- Two ears carry the trunnions of a robot's spring balancer, one on each side. 2,000 a year.
- Datum: the trunnion's axis, and the ear's face toward the balancer.
- Bearing: 90 mm outside, 28 mm wide, from 3 to 31 mm into the ear. It is already pressed on its trunnion, which ends flush with it, and the ear must slide over it.
- Frame: an upright face 71 mm ahead of the axis, about 220 mm tall. On a line 22 mm from the datum face it has M16 threads 86 mm above and below the axis, and a 12 mm dowel hole level with it.
- Load: 33.5 kN on each ear, toward the frame, between level and 20° upward, as the balancer swings.
- It must come off again after years in slurry mist.

The load always pushes the ear on to the frame. At 20° it presses with 31 kN and lifts with only 11 kN, so two M16 and a dowel are enough, and the foot can be a plain flat face.

I make the ear a 50 mm thick ductile iron block, sand-cast with its flat face up. The outline is symmetrical above and below the axis, so one casting serves left and right. Round the bearing at least 20 mm of iron remains, except at the dowel hole, whose drilled point ends 4.4 mm from the seat. There the bearing presses with some 17 MPa, or 2 kN on the hole's 12 mm, and shears the 8 mm of iron round the point with only 6 MPa. The foot spreads to 108 mm each way, and the screws pass through 48 mm of it.

The seat is 90.02 mm, for a sliding fit, and 31 mm deep. Behind it a 72 mm relief, 4 mm deep, keeps the trunnion's end clear. The outer wall keeps slurry out. An M12 thread through its middle takes a screw that pushes the ear off the trunnion; in service a set screw M12 x 12 with threadlocker closes it. On the frame the dowel keeps the ear from sliding off sideways. So a press must first take the springs' load off the ears; then the rod is freed from the robot's arm, and the balancer comes back off the frame with both ears on it.

CAD program (CadQuery, mm):

```python
"""Cradle ear."""

import cadquery as cq

TRUNNION_X = -354
STOCK = 3  # on cast faces that are machined
DRAFT = 1.5
LEAD_IN = 0.8
SEAT = 0.02  # goes on to the bearing's 90 mm for its bore, about the middle of H7
DRILL_POINT = 0.3  # height of the 118 degree point, in diameters

CRADLE_X = -283
EAR_SCREW_Y = 86
EAR_SCREW_Z = 22
EAR_FOOT_X = CRADLE_X - TRUNNION_X
EAR_SCREWS = [(-EAR_SCREW_Y, 0), (EAR_SCREW_Y, 0)]
EAR_T, EAR_GRIP, BALANCER_BEARING_T = 50, 48, 28

# the drafted casting, its far edge rounded
body = (
    cq.Workplane("XY")
    .moveTo(EAR_FOOT_X + STOCK, 108)
    .lineTo(30, 108)
    .tangentArcPoint((20, 98), relative=False)
    .lineTo(20, 72)
    .tangentArcPoint((14, 66), relative=False)
    .lineTo(-2, 66)
    .tangentArcPoint((-66, 2), relative=False)
    .lineTo(-66, -2)
    .tangentArcPoint((-2, -66), relative=False)
    .lineTo(14, -66)
    .tangentArcPoint((20, -72), relative=False)
    .lineTo(20, -98)
    .tangentArcPoint((30, -108), relative=False)
    .lineTo(EAR_FOOT_X + STOCK, -108)
    .close()
    .extrude(EAR_T, taper=DRAFT)
    .faces(">Z")
    .edges()
    .fillet(4)
)

# foot
foot = cq.Workplane("XY", origin=(EAR_FOOT_X, 0, EAR_SCREW_Z)).box(
    STOCK + 1, 280, 90, centered=(False, True, True)
)

# bearing seat and relief
# H7: the ear slides over the bearing, which is pressed on to its trunnion
seat_r = (90 + SEAT) / 2
seat_depth = BALANCER_BEARING_T + 3
seat = (
    cq.Workplane("XZ")
    .polyline([
        (0, 0),
        (seat_r + LEAD_IN, 0),
        (seat_r, LEAD_IN),
        (seat_r, seat_depth),
        (72 / 2, seat_depth),
        (72 / 2, seat_depth + 4),
        (0, seat_depth + 4),
    ])
    .close()
    .revolve(360, (0, 0, 0), (0, 1, 0))
)

# dowel: drilled 11.8, reamed 12
dowel = (
    cq.Workplane("XY", origin=(EAR_FOOT_X, 0, EAR_SCREW_Z))
    .polyline([
        (0, 0),
        (0, 12 / 2),
        (-16, 12 / 2),
        (-16, 11.8 / 2),
        (-18, 11.8 / 2),
        (-18 - DRILL_POINT * 11.8, 0),
    ])
    .close()
    .revolve(360, (0, 0, 0), (1, 0, 0))
)

# screws: M16, their heads sunk into the back of the flange
head_x = EAR_FOOT_X - EAR_GRIP
screw_plane = cq.Workplane("YZ", origin=(head_x - STOCK - 2, 0, EAR_SCREW_Z))
screws = screw_plane.pushPoints(EAR_SCREWS).circle(17.5 / 2).extrude(EAR_GRIP + 2 * STOCK + 3)
sinks = screw_plane.pushPoints(EAR_SCREWS).circle(26 / 2).extrude(STOCK + 2)

# jacking thread: M12, opens into the relief
jacking = cq.Workplane("XY", origin=(0, 0, EAR_T - 24)).circle(12 / 2).extrude(24 + 2)

result = (
    body.cut(foot)
    .cut(seat)
    .cut(dowel)
    .cut(screws)
    .cut(sinks)
    .cut(jacking)
)
```
